Four of these hold the cap on top of the robot's lamp tower, with no screw to be seen from outside; that makes 1,200 a year. The cap is a 3 mm ASA shell, painted outside only.

Datum: the tower's axis and the top face of the aluminium plate on which the cap stands. At that face the cap's inside is round, with 154.1 mm radius, and it leans inwards by 3° going up. The plate is 9.5 mm thick, ends at 148 mm radius and has a 4.5 mm hole at 139.9 mm radius for each block. An M4 × 16 screw comes up through it. Lamp fittings on either side leave 60 mm of width.

A hand that pushes the cap with 200 N may load only two blocks, so allow 100 N each. The cap comes off at every lamp change, so the thread must last.

The block is glued to the cap, so it is ABS, which bonds well to ASA. It is sawn from strip whose outer face is already bevelled by 3°; each piece then needs only a cut and one hole.

At 18 mm long, its flat face leaves a gap of 0.26 mm at the middle of the round wall, which the glue fills. The face is 12 mm high, so 100 N puts about 0.5 N/mm² on the 18 × 12 mm joint.

The screw stands 14 mm from the outer face, and the block runs 8 mm further in, 22 mm deep at the foot. Bare ABS would wear out with repeated use, so a 5.6 mm hole takes a brass heat-set insert, M4 and 8 mm long. The screw reaches 6.5 mm into it.

The model, in FreeCAD:

```python
"""Cap block."""

import math
import FreeCAD as App
import Part
from FreeCAD import Vector

DRAFT = 3
LEAN = math.tan(math.radians(DRAFT))
CAP_BLOCK = (18, 12)
BLOCK_DEEP = 22
BLOCK_SCREW = 14
INSERT_D = 5.6


def block_section(height):
    """Bevelled to the cap's lean; x = 0 is the screw's axis, 139.9 mm out from the tower's, and z = 0 is the plate's top face."""
    return [(BLOCK_SCREW - BLOCK_DEEP, 0), (BLOCK_SCREW, 0), (BLOCK_SCREW - height * LEAN, height), (BLOCK_SCREW - BLOCK_DEEP, height)]


def fixing_block(length, height):
    points = [Vector(x, -length / 2, z) for x, z in block_section(height)]
    section = Part.Face(Part.makePolygon(points + points[:1]))
    block = section.extrude(Vector(0, length, 0))
    hole = Part.makeCylinder(INSERT_D / 2, height + 2, Vector(0, 0, -1))
    return block.cut(hole)


result = fixing_block(*CAP_BLOCK)
Part.show(result)
```
